We need a top deck for the board stack in a crawler's sealed electronics housing. It carries the tether modem and the main fuse.

Measure from the stack's centre. Four M3 pillars end at (±55, ±40), 25 mm above the board below. The modem weighs 70 g, has a flange of 88 × 52 mm and M3 holes at (±40, ±20). The fuse holder's foot is 10 × 44 mm, with M3 holes at (53, ±18). Both are fitted from above, and nobody can reach underneath once the deck is on.

Leads come straight up from plugs on the board below, at y = -35 (x = -35 and -20) and y = 35 (x = -27 and 25). Other leads pass round the outside, so stay within 130 × 97 mm. It is dry in there, with knocks of about 5 g. 15 a year.

With no access from below, the deck itself has to hold the threads. A 3 mm sheet gives an M3 screw six turns, so modem and fuse holder need no nuts. The load is under 100 g, and 5052-H32 sheet carries it easily.

The outline is 120 × 90 mm with 4 mm corners, which puts 5 mm of sheet outside the pillars' centres and leaves the outer leads their way. The four pillar holes are 3.4 mm, for clearance.

Two slots, 80 × 10 mm at y = ±35, let the leads from the board below come straight up. They run from y = 30 to 40, and the modem's flange ends at 26, so no lead is trapped under it. A 5 mm strip remains outside each slot.

Laser cutting makes the outline and the slots. The small holes are drilled and tapped in a jig.

The model, in build123d:

```python
"""Electronics tray."""

from functools import cache
from build123d import *

CLEAR = {3: 3.4, 4: 4.5, 5: 5.5, 6: 6.6, 8: 9, 10: 10.5}  # ISO 273 clearance holes
STACK_SIZE = (120, 90)
STACK_HOLES = (110, 80)
TRAY_T = 3
MODEM_HOLES = (80, 40)
FUSE_X = 53
FUSE_HOLE = 18
UP = (0, 0, 1)


def grid(width, height):
    return [(x * width / 2, y * height / 2) for x in (-1, 1) for y in (-1, 1)]


def level(points, z):
    return [(x, y, z) for x, y in points]


def spots(points, way=UP):
    """A place at each point, with its z along way."""
    return [Location(Plane(origin=p, z_dir=way)) for p in points]


def half_section(points):
    """The face that a turned piece is revolved from: (radius, height) pairs."""
    return Face(Wire.make_polygon([(r, 0, z) for r, z in points]))


def cutter(points):
    return Solid.revolve(half_section(points), 360, Axis.Z)


def plain(d, depth, lead=0):
    """A hole with a flat end, or one that goes through; lead chamfers its mouth."""
    mouth = [(d / 2 + lead, 0), (d / 2, -lead)] if lead else [(d / 2, 0)]
    return cutter([(0, 0), *mouth, (d / 2, -depth), (0, -depth)])


def holes(tool, points, way=UP):
    """Cuts the tool into the piece that is being built, at each point of a face that looks along way."""
    with Locations(*spots(points, way)):
        add(tool, mode=Mode.SUBTRACT)


def loop(length, width, radius):
    """A rounded rectangle, a slot or a circle, as a face on XY."""
    with BuildSketch(mode=Mode.PRIVATE) as shape:
        if min(length, width) - 2 * radius > 0.01:
            RectangleRounded(length, width, radius)
        elif length - width > 0.01:
            SlotOverall(length, width)
        else:
            Circle(radius)
    return shape.face()


def card(size, thickness, points, d=3.2, radius=4, slots=()):
    """A circuit board or tray with its screw holes; slots: (x, y, length, width)."""
    with BuildPart() as board:
        with BuildSketch():
            RectangleRounded(*size, radius)
            with Locations(*points):
                Circle(d / 2, mode=Mode.SUBTRACT)
            for x, y, length, width in slots:
                with Locations((x, y)):
                    add(loop(length, width, width / 2), mode=Mode.SUBTRACT)
        extrude(amount=thickness)
    return board.part


@cache
def make_electronics_tray():
    with BuildPart() as tray:
        add(card(STACK_SIZE, TRAY_T, grid(*STACK_HOLES), CLEAR[3], slots=[(0, s * 35, 80, 10) for s in (-1, 1)]))
        holes(plain(3, TRAY_T), level(grid(*MODEM_HOLES) + [(FUSE_X, s * FUSE_HOLE) for s in (-1, 1)], TRAY_T))
    return tray.part


result = make_electronics_tray()
```
